Upper shell of a hovering toy's launch base: the ball stands on it and the circuit board hangs in it. Heights are from the table, x and y from the centre.

- Lower shell: seam at z 24; corners (±37.4, ±41.6), ends (±48, ±5), long sides curving in to y ±38. Its lip, 0.8 thick and 1.5 high, stands 1.0 inside the outline. 2.2 mm tapping screws rise at (±34.6, ±26.6), 6.2 mm past the seam.
- Board: top face z 24.1; 1.7 mm screws at (±23, 0) and (±10.8, -27).
- Through the top: 3 mm lenses at (±10.5, 0), tips z 38.8; 6.6 mm button at (-33, 0); 2.4 mm square knob at (32.5, 0), sliding 3 mm in y.
- USB socket at y -37.9: 14 mm wide, up to z 30.
- Ball: ring with two sockets on it, within radii 16.5 to 19.9, its underside at z 31.5; bars above on a sphere of radius 59.4 centred at z 88.3; a sensor down to z 38.9 near the axis.
- 2 N presses on the button; parcel drops.
- 200,000 a year.

The ball has to find its place from any angle, so the seat is round: an island 32 mm across in a shallow dish. The ring drops round it on to a flat floor at z 31.5. The island's top is at z 38, which leaves 0.9 mm under the ball's sensor, and its 6.5 mm height keeps the ball from sliding off.

I mould it in ABS, which holds its shape and takes tapping screws, with 1.8 mm walls. It parts at the seam. The USB window is a notch open to the seam, so the tool needs no slide. Because the notch rises past the shoulder at z 30, a small hood covers its top.

The board hangs on four posts under the roof, so a press on the button goes through the board's screws into this shell. Four more posts take the case screws. A rebate 0.9 mm in from the outline receives the lower shell's lip with 0.1 mm of play. Four wedges stand 1 mm proud of the top. They start at z 30.3, where the bevel has already drawn in 0.5 mm from the seam's outline, so their outer tips end 0.6 mm inside that outline. Run out to the side wall, they would overhang the bevel by 0.3 mm and catch in the mould as it opens.

CAD program (CadQuery, mm):

```python
"""Base top."""

from math import atan2, cos, radians, sin, sqrt, tan
import cadquery as cq

DRAFT = 0.7  # degrees, on hidden walls and posts
SLOPE = tan(radians(DRAFT))
BOARD_PILOT = 1.35
BASE_PILOT = 1.75
CORNER, NOSE, WAIST = (37.4, 41.6), (48.0, 5.0), 38.0
SEAM = 24.0
SHOULDER = 30.0
BASE_TOP = 35.0
BEVEL = 4.8
SIDE_SLOPE = tan(radians(2))
WALL, LIP_H, LIP_T = 1.8, 1.5, 0.85
DISH_R, DISH_FLOOR_R, DISH_FLOOR, SEAT_R, SEAT_TOP = 27.7, 19.6, 31.5, 16.0, 38.0
WEDGE_H = 1.0
WEDGES = [[(-28.2, 14.3), (-43.4, 18.7), (-43.7, 17.7), (-30.0, 10.3)], [(31.7, 4.8), (47.4, 0.8), (47.4, 1.7), (32.4, 8.0)]]  # outer tips 0.6 inside the seam's outline, so that they don't overhang the bevel
LENS_X = 10.5
BUTTON_X = -33.0
BUTTON_D = 6.6
SWITCH_X = 32.5
SWITCH_KNOB = 2.4
SWITCH_TRAVEL = 3.0
USB_MOUTH = (12.5, 5.1)
USB_SHELL = 0.3
BASE_BOARD_Z, BASE_BOARD_T = 22.5, 1.6
BOARD_TOP = BASE_BOARD_Z + BASE_BOARD_T
BOARD_SCREWS = [(-23.0, 0.0), (23.0, 0.0), (-10.8, -27.0), (10.8, -27.0)]
CASE_SCREWS = [(sx * 34.6, sy * 26.6) for sx in (-1, 1) for sy in (-1, 1)]
BOSS_D = 4.8


def post(d, z0, z1, at=(0, 0), slope=SLOPE):
    """A drafted round post, d across at z0 and slimmer toward z1."""
    height = abs(z1 - z0)
    return cq.Solid.makeCone(d / 2, d / 2 - height * slope, height, cq.Vector(*at, z0), cq.Vector(0, 0, z1 - z0))


def taper_block(x, y, z0, z1):
    """A drafted block between the limits x and y at z0, slimmer toward z1."""
    (x0, x1), (y0, y1) = x, y
    return (
        cq.Workplane("XY", origin=((x0 + x1) / 2, (y0 + y1) / 2, z0))
        .rect(x1 - x0, y1 - y0)
        .extrude(z1 - z0, taper=DRAFT)
    )


def base_outline(inset, z):
    """The base in plan, set in from the seam's outline, at the height z."""
    (cx, cy), (nx, ny) = CORNER, NOSE
    r = 1.2
    d = inset + r
    dip = cy - WAIST
    waist_r = (cx**2 + dip**2) / (2 * dip)
    waist_y = WAIST + waist_r  # centre of the waist's arc

    # centres of the roundings at the nose and the corner
    angle = atan2(nx - cx, cy - ny)
    ux, uy = cos(angle), sin(angle)  # square to the side between them
    ax, ay = nx - d, ny - d * tan(angle / 2)
    along = -ax * uy + (ay - waist_y) * ux
    run = -along - sqrt(along**2 - ax**2 - (ay - waist_y) ** 2 + (waist_r + d) ** 2)
    bx, by = ax - run * uy, ay + run * ux

    # ends of the roundings
    x1, y1 = ax + r, ay
    x2, y2 = ax + r * ux, ay + r * uy
    x3, y3 = bx + r * ux, by + r * uy
    x4, y4 = bx - r * bx / (waist_r + d), by + r * (waist_y - by) / (waist_r + d)

    outline = cq.Workplane("XY", origin=(0, 0, z)).moveTo(x1, -y1)
    for s in (1, -1):
        outline = (
            outline.lineTo(s * x1, s * y1)
            .tangentArcPoint((s * x2, s * y2), relative=False)
            .lineTo(s * x3, s * y3)
            .tangentArcPoint((s * x4, s * y4), relative=False)
            .threePointArc((0, s * (WAIST - inset)), (-s * x4, s * y4))
            .tangentArcPoint((-s * x3, s * y3), relative=False)
            .lineTo(-s * x2, s * y2)
            .tangentArcPoint((-s * x1, s * y1), relative=False)
        )
    return outline.close().val()


def dish_cut(t):
    """The dish round the seat and all above it, t under the skin."""
    slope = (BASE_TOP - DISH_FLOOR) / (DISH_R - DISH_FLOOR_R)
    rim = DISH_R + 0.2 * t + 4 / slope
    return (
        cq.Workplane("XZ")
        .polyline([
            (0, SEAT_TOP - t),
            (SEAT_R - 0.6 - t, SEAT_TOP - t),
            (SEAT_R - 0.2 - t, SEAT_TOP - 0.4 - t),
            (SEAT_R - t, DISH_FLOOR - t),
            (DISH_FLOOR_R + 0.2 * t, DISH_FLOOR - t),
            (rim, BASE_TOP + 4 - t),
            (rim, SEAT_TOP + 4),
            (0, SEAT_TOP + 4),
        ])
        .close()
        .revolve(360, (0, 0, 0), (0, 1, 0))
    )


def top_body(t):
    """The top shell as a solid, t under its skin."""
    lean = SIDE_SLOPE * (SHOULDER - SEAM)
    levels = [base_outline(t, SEAM), base_outline(t + lean, SHOULDER - 0.4 * t), base_outline(BEVEL + 0.4 * t, BASE_TOP - t)]
    seat = cq.Workplane("XY", origin=(0, 0, SHOULDER - 2)).circle(SEAT_R + 1).extrude(SEAT_TOP - SHOULDER + 3)
    return cq.Workplane(obj=cq.Solid.makeLoft(levels, True)).union(seat).cut(dish_cut(t))


USB_WINDOW = (USB_MOUTH[0] + 2 * USB_SHELL + 1.2, BOARD_TOP + USB_MOUTH[1] + 2 * USB_SHELL + 0.4)  # width, top


def usb_notch(z0):
    return taper_block((-USB_WINDOW[0] / 2 - 0.1, USB_WINDOW[0] / 2 + 0.1), (-WAIST - 1, -WAIST + 4), z0, USB_WINDOW[1])


skin, room = top_body(0), top_body(WALL)
rebate = cq.Workplane(
    obj=cq.Solid.extrudeLinear(base_outline(WALL - LIP_T - 0.05, SEAM), [], cq.Vector(0, 0, LIP_H + 0.1))
)

wedges = cq.Workplane("XY")
for corners in WEDGES:
    wedges = wedges.union(
        cq.Workplane("XY", origin=(0, 0, SHOULDER + 0.3)).polyline(corners).close().extrude(8, taper=2)
    )
wedges = wedges.mirror("XZ", union=True).intersect(skin.translate((0, 0, WEDGE_H)))

posts = cq.Workplane("XY")
for at in CASE_SCREWS:
    posts = posts.union(post(BOSS_D + 0.3, BASE_TOP, SEAM, at))
    posts = posts.cut(post(BASE_PILOT + 0.1, SEAM, SEAM + 7.5, at))
for at in BOARD_SCREWS:
    posts = posts.union(post(BOSS_D - 0.6, BASE_TOP, BOARD_TOP, at))
    posts = posts.cut(cq.Workplane("XY", origin=(*at, BOARD_TOP)).circle(BOARD_PILOT / 2).extrude(5.5))

openings = (
    cq.Workplane("XY", origin=(0, 0, SHOULDER))
    .pushPoints([(-LENS_X, 0), (LENS_X, 0)])
    .circle(1.6)
    .moveTo(BUTTON_X, 0)
    .circle(BUTTON_D / 2 + 0.2)
    .moveTo(SWITCH_X, 0)
    .rect(SWITCH_KNOB + 0.8, SWITCH_KNOB + SWITCH_TRAVEL + 1.0)
    .extrude(SEAT_TOP - SHOULDER)
)

shell = (
    skin.union(wedges)
    .union(taper_block((-8.7, 8.7), (-WAIST + 0.35, -WAIST + 5), SHOULDER - 1, USB_WINDOW[1] + 1.5))  # hood over the socket
    .cut(room.cut(posts))
    .cut(rebate.cut(posts))
    .cut(usb_notch(SEAM - 1))
    .cut(openings)
)

result = shell
```
